This cover closes the belly of our drone and carries a small circuit board. Datum: centre of the frame plate's underside, z up, y aft. It must cover openings that reach x = ±55 and y = ±63 mm. M3 threads face down at (±22, ±22). Two 12 mm tubes cross along x at y = ±8, z = -21.5, and are fitted before the cover. The machinery at their ends starts at x = ±67. A radio slides about below, its top at z = -32.5. The board, 64 x 38 mm, lies with its underside at z = -22 and has 2.7 mm holes at (±28, 46). Servo leads leave at both sides at y = 42, and a bundle of payload leads at the rear. The board gets warm. Dry use, 50 a year.

Fifty a year don't pay for a mould, so I print it in nylon powder, which also gives me bosses and openings for nothing. It is a faceted tray, 120 x 152 mm at the rim and 30 mm deep, with 1.2 mm walls. That leaves 2.5 mm over the radio.

No screw head may stand out into that gap. Each M3 screw therefore goes up a 7.5 mm well to a 2 mm seat right under the plate, where a short screw reaches the thread.

The tubes are there first, so their openings are open at the top and the cover simply lifts on round them, with 1 mm to spare. Notches in the rim, 10 mm wide at the sides and 26 mm at the rear, let the leads out the same way. Two bosses, 6.8 mm tall, hold the board on self-forming 2.2 mm screws. Seven slots in the floor let air in.

CAD program (FreeCAD, mm):

```python
"""Bottom cover."""

import math
import FreeCAD as App
import Part
from FreeCAD import Vector

LOWER_Z = 508.5
CLEAR = {2.2: 2.5, 2.5: 2.9, 2.9: 3.2, 3: 3.4, 4: 4.5}  # clearance holes
PILOT = {2.2: 1.7, 2.9: 2.3}  # for screws that form their own thread
STANDOFF_AT = [(x, y) for x in (-22, 22) for y in (-22, 22)]
COVER_WALL = 1.2
BELLY_ROWS = [(0, 60, 76, 22), (-18, 58, 74, 21), (-30, 50, 66, 18)]
GEAR_BOARD_AT = (0, 47, 486.5)
GEAR_BOARD_HOLES = [(-28, -1), (28, -1)]
RAIL_D = 12
GEAR_RAIL = (106, 487)
CROSS_ROD_Y = 8
SIDES = (1, -1)


def profile(corners, r, z=0):
    """A polygon with its corners rounded by r, at height z."""
    points, turns = [Vector(x, y, z) for x, y in corners], []
    for k, here in enumerate(points):
        back = (points[k - 1] - here).normalize()
        ahead = (points[(k + 1) % len(points)] - here).normalize()
        half = back.getAngle(ahead) / 2
        middle = (back + ahead).normalize()
        turns.append([here + back * (r / math.tan(half)), here + middle * (r / math.sin(half) - r), here + ahead * (r / math.tan(half))])
    edges = []
    for turn, following in zip(turns, [*turns[1:], turns[0]]):
        edges.append(Part.Arc(*turn).toShape())
        edges.append(Part.LineSegment(turn[-1], following[0]).toShape())
    return Part.Wire(edges)


def slab(sketch, start, end, plane=App.Rotation()):
    """Extrudes a sketch from start to end along the plane's normal."""
    solid = Part.Face(sketch).translated(Vector(0, 0, start)).extrude(Vector(0, 0, end - start))
    return solid.transformed(App.Placement(Vector(0, 0, 0), plane).toMatrix())


def cylinders(points, z, d, height):
    """Upright cylinders at the points of a plan, from height z up."""
    return [Part.makeCylinder(d / 2, height, Vector(x, y, z)) for x, y in points]


def rounded(width, length, r, x=0, y=0):
    return profile([(x + i * width / 2, y + j * length / 2) for i, j in ((-1, -1), (1, -1), (1, 1), (-1, 1))], r)


FRONT = App.Rotation(Vector(1, 0, 0), Vector(0, 0, 1), Vector(0, -1, 0))  # sketches in x and z; its normal is -y
SIDE = App.Rotation(Vector(0, 1, 0), Vector(0, 0, 1), Vector(1, 0, 0))  # sketches in y and z; its normal is +x


def octagon(z, x, y, corner, less=0):
    x, y, corner = x - less, y - less, corner - 0.6 * less
    half = [(x, corner - y), (x, y - corner), (x - corner, y), (corner - x, y)]
    return profile([(i * u, i * v) for i in SIDES for u, v in half], 12 - less, z)


def shell(rows, wall):
    """A faceted cover through rows, open at the first."""
    way = math.copysign(1, rows[-1][0])
    outer = Part.makeLoft([octagon(*row) for row in rows], True, True)
    inner = Part.makeLoft([octagon(row[0] - way * wall * k / (len(rows) - 1), *row[1:], wall) for k, row in enumerate(rows)], True, True)
    return outer.cut(inner)


floor, (x, y) = BELLY_ROWS[-1][0], BELLY_ROWS[0][1:3]
board = [(GEAR_BOARD_AT[0] + u, GEAR_BOARD_AT[1] + v) for u, v in GEAR_BOARD_HOLES]
board_z = GEAR_BOARD_AT[2] - LOWER_Z

cover = shell(BELLY_ROWS, COVER_WALL)
bosses = cylinders(STANDOFF_AT, floor, 10.5, -floor)
bosses += cylinders(board, floor, 6, board_z - floor)
cover = cover.fuse(bosses).removeSplitter()

cuts = cylinders(STANDOFF_AT, floor, 7.5, -floor - 2)
cuts += cylinders(STANDOFF_AT, -2, CLEAR[3], 2)
cuts += cylinders(board, board_z - 5.4, PILOT[2.2], 5.4)
cuts.append(slab(rounded(2 * CROSS_ROD_Y + RAIL_D + 2, 2 * (LOWER_Z - GEAR_RAIL[1] + RAIL_D / 2 + 1), 5.5), -x - 1, x + 1, SIDE))
cuts.append(slab(rounded(10, 20, 3, 42), -x - 1, x + 1, SIDE))  # servo leads
cuts.append(slab(rounded(26, 22, 4), -y - 1, 5 - y, FRONT))  # payload leads
for k in range(-3, 4):
    cuts.append(slab(rounded(2.4, 22, 1, 6 * k, -46), floor, floor + 2))  # vents
for tool in cuts:
    cover = cover.cut(tool)

result = cover
Part.show(result)
```
